Please design one end washer to serve both small belt pulleys in a robot arm. It keeps each pulley pushed up against its shaft's shoulder. Take the pulley's end face as datum. One pulley has an 8 mm bore and an 18 mm hub, and its shaft ends 0.5 mm inside the face; the other has a 10 mm bore and a 26 mm end, and its shaft ends 1.5 mm inside. Both shafts have an M3 thread, 8 mm deep. Under the second pulley, the arm's cast floor is only 4.5 mm from the face, and everything turns. Axial forces are small, but the drives reverse all day. Quantity: 1,000 a year.

The floor sets the form. An M3 cap head, 3 mm high, on top of this washer would need 5.5 mm where there are 4.5, so the screw is countersunk flush. At 2.5 mm thick, the washer leaves 2 mm to the casting and 0.8 mm of straight hole under the countersink.

It is 16 mm across, which fits within the 18 mm hub and still bears on a ring 3 mm wide round the larger bore. Both shafts end inside their pulleys, so the screw's force goes into the pulley. A 10 mm screw then has 6 to 7 mm of thread in the shaft. It goes in with threadlocker, because the drives reverse all day and under the second pulley a loose screw would soon reach the casting. I use free-cutting steel, turned, countersunk and parted off the bar, then faced and blackened.

CAD program (build123d, mm):

```python
"""Pulley washer. Holds a motor pulley up against its shaft's shoulder

Drawn upside down: z = 0 lies against the pulley's end face, and the countersink, on top here, faces down in the arm.
"""

from build123d import *

CLEAR = {3: 3.4, 4: 4.5, 5: 5.5, 6: 6.6, 8: 9}
SINK = 2.24  # ISO 10642 head, in diameters
LEAD_IN = 0.5
END_WASHER_D = 16
END_WASHER_T = 2.5


def turned(profile, at=(0, 0), mode=Mode.ADD):
    """Revolves a half section of (radius, z) about an upright axis."""
    with BuildSketch(Plane((*at, 0), x_dir=(1, 0, 0), z_dir=(0, -1, 0))) as half:
        with BuildLine():
            Polyline(*profile, close=True)
        make_face()
    revolve(half.sketch, Axis((*at, 0), (0, 0, 1)), mode=mode)


def eased(profile, c=LEAD_IN):
    """A half section whose corners marked by a third number are chamfered."""
    out = []
    for before, corner, after in zip(profile[-1:] + profile, profile, profile[1:] + profile):
        here = Vector(corner[:2])
        out += [corner] if len(corner) == 2 else [tuple(here + (Vector(p[:2]) - here).normalized() * c * corner[2])[:2] for p in (before, after)]
    return out


def pulley_washer_section():
    hole, sink = CLEAR[3] / 2, SINK * 3 / 2
    return eased([(hole, 0), (END_WASHER_D / 2, 0), (END_WASHER_D / 2, END_WASHER_T, 1), (sink, END_WASHER_T), (hole, END_WASHER_T - sink + hole)])


with BuildPart() as washer:
    turned(pulley_washer_section())

result = washer.part
```
